- Front wall, floor and roof of an electronics box behind a therapy stand's column. Sides and back are separate panels.
- Datum: the box's front, lower, left corner; x across, y back, z up, in mm. The box is 200 x 77 x 328.
- It hangs by its front wall: M8 at x = 122.5 and 167.5, M5 at x = 35, all at z = 288. About 4 kg.
- An equipment plate stands off the front wall at (10, 24), (10, 262), (140, 24), (128.5, 262) and (125, 130).
- Roof (x, y): M20 glands at (35, 38), (75, 38), (143, 38); a 16 mm button at (172, 38); M4 earth studs at (109, 48), (110, 14).
- Floor: M20 gland at (165, 50).
- The back comes off for service. Mains inside, so all panels must be earthed.
- Five a year.

One strip of 1.5 mm 5052-H32, folded like a C, makes all three walls. There is no weld, and the metal is continuous from the earth studs in the roof to the hanging bolts. 5052 takes the 1.5 mm inside bend radius without cracking.

Every hole is cut by laser in the flat blank, so the positions on front, floor and roof come from one set-up. Four bends follow: two for floor and roof, and two that turn a 15 mm lip at the back of each. The lips stiffen the free edges and give the removable back something to screw to.

The strip is 194 mm wide, 3 mm short of the box at each side, which leaves room for the side panels and their bends. Small 2.2 mm pilots take tapping screws for sides and back. The earth studs and the equipment plate's standoffs are pressed into plain round holes, so the plate's screws need no loose nuts.

The tapping screws alone would not earth the sides and the back safely: at a pitch of 1.1 mm these hold by less than one and a half threads in the 1.5 mm sheet, and service undoes those of the back. So each of the three panels gets a 1.5 mm² earth lead to the inward stud at (109, 48), the back's long enough to lay the panel aside with its lead still on. The panels' designers are asked for an M4 x 12 stud in each, pressed into a 4 mm hole and pointing inward: at y = 62, z = 300 in the sides, where the equipment plate slides in past it, and at x = 150, z = 290 in the back. Until these studs and their leads are in, the sides and the back are not safely earthed, and the box must stay off the mains. The inward stud in the roof is 20 mm long, and the sheet, its nuts and washers and the other earth leads fill 15.0 mm of it. Three more lugs of 0.8 mm under its last nut make that 17.4 mm.

The model, in FreeCAD:

```python
"""Box chassis."""

import math

import FreeCAD as App
import Part
from FreeCAD import Vector

UP = Vector(0, 0, 1)
DOWN = Vector(0, 0, -1)
NORTH = Vector(0, 1, 0)
SOUTH = Vector(0, -1, 0)
CLEARANCE = {3: 3.4, 4: 4.5, 5: 5.5, 8: 9}


def outline(*corners):
    """A flat shape in the YZ plane through square corners (y, z), or (y, z, radius) where they are rounded."""
    points = [Vector(0, c[0], c[1]) for c in corners]
    ends, arcs = [], []
    for k, corner in enumerate(corners):
        p = points[k]
        if len(corner) == 2:
            ends.append((p, p))
            arcs.append(None)
            continue
        radius = corner[2]
        back = (points[k - 1] - p).normalize()
        ahead = (points[(k + 1) % len(points)] - p).normalize()
        start, end = p + back * radius, p + ahead * radius
        middle = p + (back + ahead) * (radius * (1 - math.sqrt(0.5)))
        ends.append((start, end))
        arcs.append(Part.Arc(start, middle, end).toShape())
    edges = []
    for k, arc in enumerate(arcs):
        if arc:
            edges.append(arc)
        edges.append(Part.LineSegment(ends[k][1], ends[(k + 1) % len(ends)][0]).toShape())
    return Part.Face(Part.Wire(edges))


CELL = 45
HALF_COLUMN = CELL
SLOT_LINES = (-CELL / 2, CELL / 2)
BAR_T = 20
RAIL_Z = 508
RAIL_SCREWS = (-110, 72, 110)
SHEET, BEND_R = 1.5, 1.5
BOX_AT, BOX_D, BOX_H = (-145, HALF_COLUMN + BAR_T, 220), 77, 328
BOX_W = 200
BOX_LIP = 15
BOX_SCREW_IN = 10.5
BOX_SCREW_Y = (15, 60)
BACK_SCREW_X = (25, 100, 175)
TAPPING_PILOT = 2.2
GLAND_HOLE = 20.2
TOP_GLANDS = [(35, 38), (75, 38)]
STOP_GLAND, PENDANT_GLAND, RESET_AT, RESET_HOLE = (143, 38), (165, 50), (172, 38), 16.2
EARTH_STUD, BOND_STUD, STUD_D = (109, 48), (110, 14), 4  # clinched into the roof: the protective earth's points inward and takes the leads of sides and back, the computer's outward
PANEL_SCREWS, STANDOFF = [(10, 24), (10, 262), (140, 24), (128.5, 262), (125, 130)], (4.2, 8)
BACK_Y = BOX_D - SHEET
FRONT_WALL_HOLES = ([(x - BOX_AT[0], RAIL_Z - BOX_AT[2], CLEARANCE[8]) for x in SLOT_LINES] + [(RAIL_SCREWS[0] - BOX_AT[0], RAIL_Z - BOX_AT[2], CLEARANCE[5])]
                    + [(x, z, STANDOFF[0]) for x, z in PANEL_SCREWS])
SIDE_SCREWS = [(x, y) for x in (BOX_SCREW_IN, BOX_W - BOX_SCREW_IN) for y in BOX_SCREW_Y]
SIDE_PILOTS = [(x, y, TAPPING_PILOT) for x, y in SIDE_SCREWS]
FLOOR_HOLES = SIDE_PILOTS + [(*PENDANT_GLAND, GLAND_HOLE)]
ROOF_HOLES = SIDE_PILOTS + [(x, y, GLAND_HOLE) for x, y in TOP_GLANDS + [STOP_GLAND]] + [(*RESET_AT, RESET_HOLE), (*EARTH_STUD, STUD_D), (*BOND_STUD, STUD_D)]
BACK_SCREWS = [(x, z) for x in BACK_SCREW_X for z in (BOX_SCREW_IN, BOX_H - BOX_SCREW_IN)]


def wall_holes(spots, point, way):
    """Cutters through one wall, 1 mm proud of it on both sides."""
    return [Part.makeCylinder(d / 2, SHEET + 2, point(u, v) + way, way * -1) for u, v, d in spots]


low, high, outer = SHEET, BOX_H - SHEET, BEND_R + SHEET
side = outline((0, low, outer), (BACK_Y, low, outer), (BACK_Y, low + BOX_LIP), (BACK_Y - SHEET, low + BOX_LIP), (BACK_Y - SHEET, low + SHEET, BEND_R), (SHEET, low + SHEET, BEND_R),
               (SHEET, high - SHEET, BEND_R), (BACK_Y - SHEET, high - SHEET, BEND_R), (BACK_Y - SHEET, high - BOX_LIP), (BACK_Y, high - BOX_LIP), (BACK_Y, high, outer), (0, high, outer))
chassis = side.translated(Vector(outer, 0, 0)).extrude(Vector(BOX_W - 2 * outer, 0, 0))
holes = wall_holes(FRONT_WALL_HOLES, lambda x, z: Vector(x, 0, z), SOUTH)
holes += wall_holes(FLOOR_HOLES, lambda x, y: Vector(x, y, low), DOWN)
holes += wall_holes(ROOF_HOLES, lambda x, y: Vector(x, y, high), UP)
holes += wall_holes([(x, z, TAPPING_PILOT) for x, z in BACK_SCREWS], lambda x, z: Vector(x, BACK_Y, z), NORTH)

result = chassis.cut(holes)
Part.show(result)
```
